A 32 mm sonar pole slides vertically through this guide; 20 a year. Datum: pole axis at the guide's lower end, x forward, z up.

- Two flanged bushes, 45 outside and 30 deep, sit in the ends at z 0 and 242. Each has M4 screws at x ±27.25.
- A pinion 14 wide, 51 over its teeth, turns about a crosswise axis at x −38.5, z 92 and meshes with the pole.
- Two sprung plungers screw in from the sides at z 178, M20 × 1.5, with 24 mm heads seated 29.5 from the axis.
- Two M8 × 1 switches enter from port at z 157 and 199.
- An 8 mm aluminium plate, bored 64.4, holds it at z 212.5 to 220.5. A motor plate sits on its port side.

A strike puts about 1,500 N sideways on the lower bush. Salt water and silt get inside.

Everything here sits round one axis, so I start from 6061-T6 tube, 64 outside with a 10 mm wall, sawn to 242 and then machined. It fits the bored plate as it is, and both plates are welded to it. The weld runs right round the upper bush's seat and draws it in, so both seats are bored to size only after welding.

The wall follows from the threads. Once the ends are bored to 45 for the bushes, a ring 9.5 wide is left, just enough for M4 threads in its middle. It also gives the M20 plungers about 5 mm of engagement.

The pinion enters through a window in the aft side, 24 × 58. That leaves 5 mm at each side of the teeth and about 4 above and below. Spot faces of 25 give the plunger heads a flat seat at 29.5.

The strike bends the tube most where the plate holds it, with 1,500 N × 214 mm = 321 N m, about 17 MPa. At the window's upper end it is about 14 MPa. The stress is highest across the two M20 holes, when the strike comes from port or starboard: 1,500 N × 179.5 mm = 269 N m on a section modulus of about 11,800 mm³, about 23 MPa. That is still well under the 100 MPa or more that 6061 keeps beside a weld. A hole for an M6 screw at z 51 in front lets silt be rinsed out.

CAD program (OpenSCAD, mm):

```openscad
// Pole guide.

$fn = 192;
eps = 0.01;

SIDES = [-1, 1];
BUSH_SCREW = 4;
PITCH = 0.7;
LEAD_IN = 0.5;
GUIDE_Z = 708;
GUIDE_L = 242;
GUIDE_D = 64;
GUIDE_WALL = 10;
GUIDE_SEAT = 45;
GUIDE_BUSH_L = 30;
BUSH_PITCH = 54.5;  // two screws hold each bush
BUSH_THREAD = 9;
RINSE_Z = 759;  // a screw closes the hole through which the guide is rinsed
PINION_Z = 800;
WEDGE_Z = 886;
HOUSING_THREAD = 20;
HOUSING_D = 24;
HOUSING_SEAT = 29.5;
SENSOR_ZS = [865, 907];
WINDOW = [24, 58];
WINDOW_R = 6;

r = GUIDE_D / 2;

module drill(d, depth) {
    translate([0, 0, -eps])
        cylinder(d = d, h = depth + eps);
}

// Blind thread, with the tap drill three pitches deeper.
module tap(d, pitch, depth) {
    drill(d, depth);
    drill(d - pitch, depth + 3 * pitch);
}

// Chamfers the mouth of a bore.
module lead_in(d) {
    translate([0, 0, -eps])
        cylinder(r1 = d / 2 + LEAD_IN + eps, r2 = d / 2 - eps, h = LEAD_IN + 2 * eps);
}

module bush_seat() {
    drill(GUIDE_SEAT, GUIDE_BUSH_L + 1);
    lead_in(GUIDE_SEAT);
    for (s = SIDES)
        translate([s * BUSH_PITCH / 2, 0, 0])
            tap(BUSH_SCREW, PITCH, BUSH_THREAD);
}

module window() {
    rotate([90, 0, -90])
        linear_extrude(r + eps)
            offset(r = WINDOW_R)
                square([WINDOW[0] - 2 * WINDOW_R, WINDOW[1] - 2 * WINDOW_R], center = true);
}

difference() {
    cylinder(r = r, h = GUIDE_L);

    drill(GUIDE_D - 2 * GUIDE_WALL, GUIDE_L + eps);
    bush_seat();
    translate([0, 0, GUIDE_L])
        mirror([0, 0, 1])
            bush_seat();

    translate([0, 0, PINION_Z - GUIDE_Z])
        window();

    translate([0, -r, WEDGE_Z - GUIDE_Z])
        rotate([-90, 0, 0])
            drill(HOUSING_THREAD, GUIDE_D + eps);
    for (s = SIDES)
        translate([0, s * r, WEDGE_Z - GUIDE_Z])
            rotate([s * 90, 0, 0])
                drill(HOUSING_D + 1, r - HOUSING_SEAT);

    translate([0, 0, RINSE_Z - GUIDE_Z])
        rotate([0, 90, 0])
            drill(6, r + eps);
    for (z = SENSOR_ZS)
        translate([0, 0, z - GUIDE_Z])
            rotate([-90, 0, 0])
                drill(8, r + eps);
}
```
